When a 125 A connector is locked onto the inlet of an outdoor power board, the joint must hold water out to 1 m depth from -20 to +40 °C, after many couplings. The seat is a flat flange round the inlet's shroud, which is 82.2 mm in diameter at its root and carries a key 6 mm high near its free end, over which the seal has to be fitted; the connector's nose, 100 mm across, comes to rest about 3.3 mm above this seat, and the lugs of the locking ring pass at 102 mm diameter. The locking ring is tightened by hand, and 2,000 boards are built a year with one inlet each.

The connector's resting height varies with how far the ring is turned, so the seal needs a long, soft travel. Closed-cell EPDM foam, 5 mm thick, gives it: at 3.3 mm it is squeezed by a third, and 0.3 mm more or less still leaves 28 to 40%. A solid rubber ring would need far more force for the same travel.

The bore is 82.5 mm, close round the shroud's root, which centres the ring. Foam stretches enough to slip over the 6 mm key. The outside is 100 mm, equal to the connector's nose, so the whole nose lands on foam and the ring's lugs still pass 1 mm clear.

Being a flat ring, it is cut from sheet with a steel-rule die and glued to the seat, so that a departing connector can't drag it off.

The part in FreeCAD (millimetres):

```python
"""Inlet seal."""

import FreeCAD as App
import Part
from FreeCAD import Vector

INLET_SHROUD = 81.5  # shroud to IEC 60309-2
INLET_SEAL_D = 100
INLET_SEAL_T = 5  # sponge, its full height above the seat; a locked connector squeezes it by a third

bore = INLET_SHROUD + 1
outside = INLET_SEAL_D
thick = INLET_SEAL_T

part = Part.makeCylinder(outside / 2, thick)
part = part.cut(Part.makeCylinder(bore / 2, thick + 2, Vector(0, 0, -1)))

result = part
Part.show(result)
```
